- Holds the PTFE nozzle on the moving contact of a gas circuit breaker.
- The nozzle's foot is 63.8 mm wide and 6 mm thick; above it the body is 54 mm. It stands on z = 0.
- Round the foot, the cylinder's collar has an M68 x 1.5 internal thread up to z = 18. The thread's run-out groove ends at z = 8.
- When closed, the fixed contact comes down to z = 27 at the lowest.
- Allow 10 bar under the whole foot during a fault, and 6,000 strokes at over 2 m/s.
- SF6 with arc products; at line voltage.
- Must come off when the nozzle is renewed.
- 900 a year.

A threaded ring suits this best: it presses evenly on soft PTFE, and unscrews when the nozzle is worn. Ten bar under the foot is 1 MPa x 3,197 mm² = 3.2 kN. The ring bears on about 790 mm² of PTFE, so that sees 4 MPa.

Every gram moves with the contacts, so I use 6061-T6 aluminium, turned, threaded and parted off. The bore is 54.4 mm, 0.2 mm clear of the body all round.

At 14 mm high, the ring engages about 10 mm of thread above the run-out and stands 2 mm out of the collar, at z = 20. That is still 7 mm below the fixed contact. There's no room for flats, so two holes of 3 mm, 4 mm deep, take a pin spanner. Two drops of low-strength locking compound, each on about 10 mm of the thread's round, keep it from working loose. At some 4 MPa in shear they hold 200 mm² x 4 MPa x 34 mm = 27 Nm, or 0.45 kN on each pin of the spanner. Don't coat the whole thread: its 2,140 mm² would hold 290 Nm, or 4.8 kN a pin, and the 3 x 4 mm of aluminium that a pin bears on yields at about 3.3 kN.

The model, in CadQuery:

```python
"""Nozzle ring; z = 0 is its underside, which lies on the nozzle's foot, at the brief's z = 6."""

import cadquery as cq

EDGE = 0.5  # chamfer on machined edges
LEAD = 1
RING_THREAD = 68
COLLAR_H = 18
NOZZLE_D = 54
NOZZLE_FOOT = (64, 6)
RING_H = COLLAR_H - NOZZLE_FOOT[1] + 2
RING_PIN_D, RING_PIN_DEEP, RING_PINS = 3, 4, [(60.5 / 2, 0), (-60.5 / 2, 0)]  # for a pin spanner

# A disc chamfered at both ends
nut = cq.Workplane("XY").circle(RING_THREAD / 2).extrude(RING_H).edges("%CIRCLE").chamfer(LEAD)

# A bore along z with a chamfer at each mouth
nut = (
    nut.faces(">Z").workplane(origin=(0, 0, 0)).hole(NOZZLE_D + 0.4)
    .edges("%CIRCLE").edges(cq.selectors.RadiusNthSelector(0)).chamfer(EDGE)
)

nut = (
    nut.faces(">Z").workplane(origin=(0, 0, 0))
    .pushPoints(RING_PINS).hole(RING_PIN_D, RING_PIN_DEEP)
)

result = nut
```
